This is the floor of a 168 kg laboratory freezer cabinet on castors; 400 are needed a year. Measure x from the cabinet's centreline, y back from its front and z from the floor. Four M10 castor studs come up at x ±320, y 308 and 650, against an underside at z 100, and each side's pair is clamped through a 12 mm bar welded on top. Two condensing units, 24 and 17 kg, bolt down with M6 at x ±60 and ±270, y 307 and 563. The side walls take M6 at x ±374, y 292, 595 and 695. Behind the units stand a power supply (four M3, x -185 ±37, y 650 ±31), relays (M4, x -20, 40 and 100, y 650 ±23.8), a terminal strip (M4, x 175, y 650 ±30), an M5 earth stud (245, 615) and an M16 cord gland (235, 700). Welded cheeks 784 mm apart close the ends. The operator's toes need room in front, and the floor clearance is at least 25 mm.

Everything bolts to one level, so I make the deck, toe slope and rear skirt from a single folded sheet. The laser cuts the outline and the larger holes without a dedicated tool; the 3.4 mm holes are drilled, and the M5 hole is drilled and tapped. The sheet is 3.04 mm DC01, which also gives the M5 earth thread nearly four turns.

The deck's underside lies at z 100. At the rear the sheet turns down to z 30, which makes that edge 73 mm deep instead of 3 mm and stiffens it between the castors. At the front it slopes down from y 267 to y 150, leaving toe room, and ends in an 18 mm upright lip.

The piece is 783.9 mm wide, to fit between the cheeks. The other holes are plain clearance: 16.2 mm for the cord gland, 10.5 mm for the castors, 6.6 mm for M6, 4.5 mm for M4 and 3.4 mm for M3. Cut edges are broken by 0.25 mm so that the coating holds on them.

The part in FreeCAD (millimetres):

```python
"""Plinth."""

import FreeCAD as App
import Part
from FreeCAD import Vector

HEAVY = 3.04
BREAK = 0.25  # on the cut edges of the cabinet's panels
WIDTH = 790
DEPTH = 725
HALF = WIDTH / 2
CASTOR_Z = 100
SILL_Z, TOE_Y, TOE_Z, PLINTH_Z = 30, 150, 48, CASTOR_Z + HEAVY
KNEE_Y = 270
SCREW_X = 374
WALL_SCREWS = [(s * SCREW_X, y) for s in (-1, 1) for y in (595, 695)] + [(s * SCREW_X, 292) for s in (-1, 1)]
CASTOR_X, CASTOR_Y = 320, (308, 650)
CASTORS = [(s * CASTOR_X, y) for s in (-1, 1) for y in CASTOR_Y]
UNIT_Y = 435
UNIT_SCREWS = [(s * x, UNIT_Y + d) for d in (-128, 128) for s in (-1, 1) for x in (60, 270)]
SUPPLY_AT, RELAYS_AT, STRIP_AT, EARTH_AT, GLAND_AT = (-185, 650), [(x, 650) for x in (-20, 40, 100)], (175, 650), (245, 615), (235, 700)
SUPPLY_SCREWS = [(SUPPLY_AT[0] + a * 37, SUPPLY_AT[1] + b * 31) for a in (-1, 1) for b in (-1, 1)]
RELAY_SCREWS = [(x, y + d) for x, y in RELAYS_AT for d in (-23.8, 23.8)]
STRIP_SCREWS = [(STRIP_AT[0], STRIP_AT[1] + d) for d in (-30, 30)]


def folded(points, t, amount, radius=1):
    """Bent sheet whose middle runs through the points; the inner radius is in thicknesses."""
    # The points lie on a plane across x, and every bend turns towards the inside
    bend = (radius + 0.5) * t
    normals = [Vector(1, 0, 0).cross(b - a).normalize() for a, b in zip(points, points[1:])]
    sides = []
    for offset in (-t / 2, t / 2):
        side = []
        start = points[0] + normals[0] * offset
        for corner, n1, n2 in zip(points[1:-1], normals, normals[1:]):
            middle = (n1 + n2).normalize()
            centre = corner - middle * (bend / middle.dot(n1))
            a, b, c = [centre + n * (bend + offset) for n in (n1, middle, n2)]
            side += [Part.LineSegment(start, a).toShape(), Part.Arc(a, b, c).toShape()]
            start = c
        side.append(Part.LineSegment(start, points[-1] + normals[-1] * offset).toShape())
        sides.append(side)
    first, last = [
        Part.LineSegment(p - n * (t / 2), p + n * (t / 2)).toShape()
        for p, n in ((points[0], normals[0]), (points[-1], normals[-1]))
    ]
    inner, outer = sides
    section = Part.Face(Part.Wire(inner + [last] + outer[::-1] + [first]))
    return section.extrude(Vector(amount, 0, 0))


h = HEAVY / 2
end = HALF - HEAVY
profile = [(TOE_Y + h, SILL_Z), (TOE_Y + h, TOE_Z), (KNEE_Y - 3, PLINTH_Z - h), (DEPTH - h, PLINTH_Z - h), (DEPTH - h, SILL_Z)]
plinth = folded([Vector(-end, y, z) for y, z in profile], HEAVY, 2 * end)

holes = []
for d, points in ((6.6, WALL_SCREWS + UNIT_SCREWS), (10.5, CASTORS), (3.4, SUPPLY_SCREWS), (4.5, RELAY_SCREWS + STRIP_SCREWS), (5, [EARTH_AT]), (16.2, [GLAND_AT])):
    holes += [Part.makeCylinder(d / 2, HEAVY + 2, Vector(x, y, CASTOR_Z - 1)) for x, y in points]
plinth = plinth.cut(holes)

# Sheet with its cut edges broken on both sides; round holes are left.
cut = [
    e for e in plinth.Edges
    if abs(e.Length - HEAVY) > 1e-4
    and (abs(abs(e.CenterOfMass.x) - end) < 1e-4 or abs(e.CenterOfMass.z - SILL_Z) < 1e-4)
]
result = plinth.makeChamfer(BREAK, cut)
Part.show(result)
```
